- Job: locates one end of the coil spring that presses a robot's drive wheel to the floor. One seat is used at each end of the spring.
- Spring: 30 mm outside, 2 mm wire, 26 mm inside, 116 mm long when free, 0.8 N/mm.
- Mounting: a flat face with an M4 thread on the spring's axis. The thread is 6.3 mm deep at the upper end and 11 mm at the lower.
- The two mounting faces stand 62 mm apart at rest, 44 mm at full rise and about 90 mm at full droop. The lower one tilts by up to 8°.
- Load: 48 N at rest, about 62 N at full rise.
- Indoors, near the floor, with dust and some damp.
- Eight a year.

The spring must stay centred while one face tilts, and the seat has one central thread to hold it. That makes it a small round piece, turned from aluminium bar.

A 29 mm flange, 3 mm thick, carries the end coil. A 25.4 mm spigot enters the spring's 26 mm bore with 0.3 mm a side. It stands 4 mm above the flange, two wires high, and its 1.5 mm chamfer leads the coil on.

Even at full droop the spring has 90 − 6 = 84 mm of room for its free 116 mm. It stays compressed and can't jump off, so a taller spigot isn't needed.

An M4 countersunk screw goes through the middle, its head flush with the spigot's top. Through 7 mm of seat, an M4x12 puts 5 mm of thread into the upper face and an M4x16 puts 9 mm into the lower.

The model, in build123d:

```python
"""Spring seat."""

from types import SimpleNamespace as Sizes
from build123d import *

SPRING = Sizes(wire=2, outer=30, coils=9, free=116, seat=3)  # seat: the thickness of the flange under the end coil
CLEAR = {2: 2.4, 2.5: 2.9, 3: 3.4, 4: 4.5, 5: 5.5, 6: 6.6, 8: 9}
HERE = Pos()
CUT = Mode.SUBTRACT


def closed(marks):
    edges = []
    for mark, following in zip(marks, marks[1:] + marks[:1]):
        edges += [Edge.make_three_point_arc(*mark)] if len(mark) > 1 else []
        edges += [Edge.make_line(mark[-1], following[0])] if (mark[-1] - following[0]).length > 1e-6 else []
    face = Face(Wire(edges))
    return face if face.normal_at().Z > 0 else -face


def spun(*corners):
    """A solid round z through corners (diameter, z); a third number chamfers that corner."""
    points = []
    for k, corner in enumerate(corners):
        p, a, b = (Vector(c[0] / 2, c[1]) for c in (corner, corners[k - 1], corners[(k + 1) % len(corners)]))
        points += [p + (q - p).normalized() * corner[2] for q in (a, b)] if len(corner) > 2 else [p]
    return Solid.revolve(Plane.XZ * closed([[p] for p in points]), 360, Axis.Z)


def turned(*corners, at=HERE, mode=Mode.ADD):
    add(at * spun(*corners), mode=mode)


def countersink(places, m, depth):
    """Clearance holes for ISO 10642 heads."""
    top = 2.24 * m
    with Locations(*places):
        add(spun((0, 0), (top, 0), (CLEAR[m], (CLEAR[m] - top) / 2), (CLEAR[m], -depth), (0, -depth)), mode=CUT)


with BuildPart() as seat:
    turned((0, 0), (SPRING.outer - 1, 0), (SPRING.outer - 1, SPRING.seat), (SPRING.outer - 2 * SPRING.wire - 0.6, SPRING.seat), (SPRING.outer - 2 * SPRING.wire - 0.6, 7, 1.5), (0, 7))
    countersink([Pos(0, 0, 7)], 4, 7)

result = seat.part
```
